- Push rod in a robot digit: carries the crank's force to a rocker at the next joint.
- Pins: 4 mm, ground and hardened steel, parallel, 52 mm apart.
- At the crank it runs between two arms whose faces are 8.4 mm apart. At the rocker, loose spacers keep it central.
- A gear wheel's rim turns in the same plane and comes within 8.6 mm of the line between the pins.
- Load: 360 N in compression while gripping, much less in tension when the digit opens.
- Each end swings slowly under load, thousands of times a week, and can't be regreased.
- Any play at the pins shows at the fingertip.
- 90 a year.

A straight bar is enough, because the wheel's rim stays clear of it. The section is 8 mm wide and 5 mm deep, which leaves 6.1 mm to the rim and 0.2 mm to each crank arm. At 360 N it carries only 9 MPa. So short a bar yields before it buckles, and that would need about 276 × 40 = 11 kN.

The eyes decide the rest. Bare aluminium would wear on the pins, so each eye is bored to 5.5 mm for a pressed-in, PTFE-lined bush, 8 mm long, that runs dry. Pressure on it is 360 / (4 × 8) = 11 MPa.

The eyes are 7.6 mm across, with 1.05 mm of wall round the bush. This is thin, but the grip's push goes straight from bush to bar; the wall sees only the light pull of opening, on top of the constant hoop tension from the press fit. Radii of 4 mm blend eyes into bar.

I mill it from 6061-T6, from both flanks. Edges are chamfered 0.4 mm, and the bores have lead-ins for pressing.

The model, in CadQuery:

```python
"""Lower link."""

import math
import cadquery as cq

LEAD_IN = 0.3
FIRST_L = 53
CRANK_PIN = (-31, -6.5)  # from the axis on which the crank turns, with the digit straight
ROCKER_LOW = (-11, -11.5)
LINK_W = 8
LINK_T = 5
LINK_EYE_R = 3.8
LINK_FILLET = 4
LINK_CHAMFER = 0.4
LINK_BUSH = (4, 5.5, LINK_W)
LOWER_TOP = (ROCKER_LOW[0], FIRST_L + ROCKER_LOW[1])
LOWER_L = math.dist(CRANK_PIN, LOWER_TOP)

length = LOWER_L
eyes = [(0, 0), (length, 0)]

link = (
    cq.Workplane("XY", origin=(0, 0, -LINK_W / 2))
    .center(length / 2, 0)
    .rect(length, LINK_T)
    .extrude(LINK_W)
    .union(
        cq.Workplane("XY", origin=(0, 0, -LINK_W / 2))
        .pushPoints(eyes)
        .circle(LINK_EYE_R)
        .extrude(LINK_W)
    )
    .edges("|Z")
    .filter(lambda e: abs(abs(e.Center().y) - LINK_T / 2) < 0.01)
    .fillet(LINK_FILLET)
    .faces("|Z")
    .edges()
    .chamfer(LINK_CHAMFER)
)

# A through hole with a lead-in at each end
link = (
    link.faces(">Z")
    .workplane(origin=(0, 0, 0))
    .pushPoints(eyes)
    .hole(LINK_BUSH[1])
    .edges(cq.selectors.RadiusNthSelector(0))
    .chamfer(LEAD_IN)
)

result = link
```
